Three rubber wipers in our sweeper robot, each 3 mm thick, are held along one edge against sheet steel. Please design the piece that presses the rubber down evenly; the same one should serve all three places.

Take the middle of the screw line as datum. Each sheet has three M4 threads, at 0 and ±150 mm. The rubber's short side ends 8 to 19 mm from that line; on the other side it must be free to bend from close by. The shortest of the rubbers is 364 mm long. The screws have button heads 7.6 across.

Sills fold the rubber right back several times an hour, and it must not creep out from under the clamp between screws. The place is dusty and scraped by grit. 9,000 a year.

Rubber creeps out where the pressure fades, and that is midway between screws. The strip therefore has to be stiff for its width: 2.66 mm S235, laser-cut flat, with no bend and no tool, held by five screws 75 mm apart. With only the three at 0 and ±150 mm, an even 0.1 MPa, or 1.4 N per mm of length, would bow it by 1.4 × 150⁴ / (384 × 210,000 × 22) = 0.4 mm between screws, yet it squeezes 3 mm of rubber (modulus about 5 MPa) by only 0.06 mm, so midway the rubber would be all but loose. With two more M4 screws, at ±75 mm, the bow falls to a sixteenth, 0.025 mm, well within the squeeze, and the rubber stays pressed all along. The strip has the holes for them. The designers of the sheets and the rubbers are asked for the rest: two more M4 threads in each sheet and two more 4.5 mm holes in each rubber, at ±75 mm.

It is 14 mm wide. That keeps it within the rubber's short edge, at least 8 mm from the screw line, and leaves the other side free to fold. The rubber folds over the strip's long edge, which would cut it if left square from the laser: both long edges are rounded to 0.5 mm before plating, on both faces, as either may lie on the rubber. The length of 356 mm stays 4 mm inside each end of the shortest rubber and carries the clamping 28 mm past the outer screws.

The five holes are 4.5 mm, so the screws still find their threads when these stand up to 0.25 mm out of place. The shape is symmetrical, so it cannot be fitted the wrong way round in any of the three places. Zinc plating suits bare steel that grit rubs against.

CAD program (build123d, mm):

```python
"""Clamp strip."""

import math
from build123d import *

CUT = Mode.SUBTRACT
EAST, BACK, UP = Vector(1, 0, 0), Vector(0, 1, 0), Vector(0, 0, 1)
CLEAR = {3: 3.4, 4: 4.5, 5: 5.5, 6: 6.6, 8: 9}  # clearance holes, ISO 273 medium
SHEET = 2.66


def outline(points, inset=0.0):
    """A face in XY through corners (u, v) or (u, v, radius), drawn in by inset all round."""
    spots = [Vector(p[0], p[1]) for p in points]
    hand = math.copysign(1, sum(a.cross(b).Z for a, b in zip(spots, spots[1:] + spots[:1])))
    turns = []
    for k, (spot, given) in enumerate(zip(spots, points)):
        a, b = (spot - spots[k - 1]).normalized(), (spots[(k + 1) % len(spots)] - spot).normalized()
        spot += UP.cross(a + b) * (hand * inset / (1 + a.dot(b)))
        radius = max(given[2] - inset * hand * math.copysign(1, a.cross(b).Z), 0.3) if len(given) > 2 and given[2] else 0
        half = math.radians(a.get_angle(b)) / 2
        reach = radius * math.tan(half)
        turns.append((spot - a * reach, spot + (b - a).normalized() * (radius / math.cos(half) - radius) if radius else None, spot + b * reach))
    edges = []
    for (start, middle, end), after in zip(turns, turns[1:] + turns[:1]):
        edges += [Edge.make_three_point_arc(start, middle, end)] if middle is not None else []
        edges += [Edge.make_line(end, after[0])] if (after[0] - end).length > 1e-6 else []
    return Face(Wire(edges))


def both(half):
    """A symmetric outline from its half at +u."""
    return [*half, *[(-p[0], *p[1:]) for p in half[::-1] if p[0]]]


def across(axis, at):
    """The sketch plane square to an axis; its coordinates are (y, z), (x, z) or (x, y)."""
    return {"x": Plane.YZ.offset(at), "y": Plane.XZ.offset(-at), "z": Plane.XY.offset(at)}[axis]


def prism(axis, points, start, end, inset=0.0, draft=0.0):
    """An outline drawn along an axis; with draft it narrows toward the end."""
    first = across(axis, start) * outline(points, inset)
    if not draft:
        return Solid.extrude(first, {"x": EAST, "y": BACK, "z": UP}[axis] * (end - start))
    last = across(axis, end) * outline(points, inset + abs(end - start) * math.tan(math.radians(draft)))
    return Solid.make_loft([first.outer_wire(), last.outer_wire()], True)


def rod(at, way, d, length, draft=0.0):
    """A round from a point along a way; with draft it narrows toward its end."""
    plane = Plane(at, z_dir=way)
    return Solid.make_cone(d / 2, d / 2 - length * math.tan(math.radians(draft)), length, plane) if draft else Solid.make_cylinder(d / 2, length, plane)


def holes(axis, spots, d, start, end, draft=0.0):
    """Rounds along an axis at spots of its sketch plane: holes to cut, or bosses to add."""
    way = {"x": EAST, "y": BACK, "z": UP}[axis] * math.copysign(1, end - start)
    return [rod(across(axis, start).from_local_coords(spot), way, d, abs(end - start), draft) for spot in spots]


def grid(us, vs):
    return [(u, v) for u in us for v in vs]


STRIP_SPOTS = grid((-150, -75, 0, 75, 150), (0,))  # close enough that the strip presses midway too
STRIP_W = 14
half = 178
v0 = -STRIP_W / 2
v1 = STRIP_W / 2
thick = SHEET
d = CLEAR[4]
waist = None

edge = [(half, v0), (half, v1)] + ([(waist[0], v1), (waist[0], waist[1], 4)] if waist else [])
with BuildPart() as flat:
    add(prism("z", both(edge), 0, thick))
    add(holes("z", STRIP_SPOTS, d, 0, thick), mode=CUT)
    fillet(flat.edges().filter_by(Axis.X), 0.5)  # the rubber folds back over the long edges

result = flat.part
```
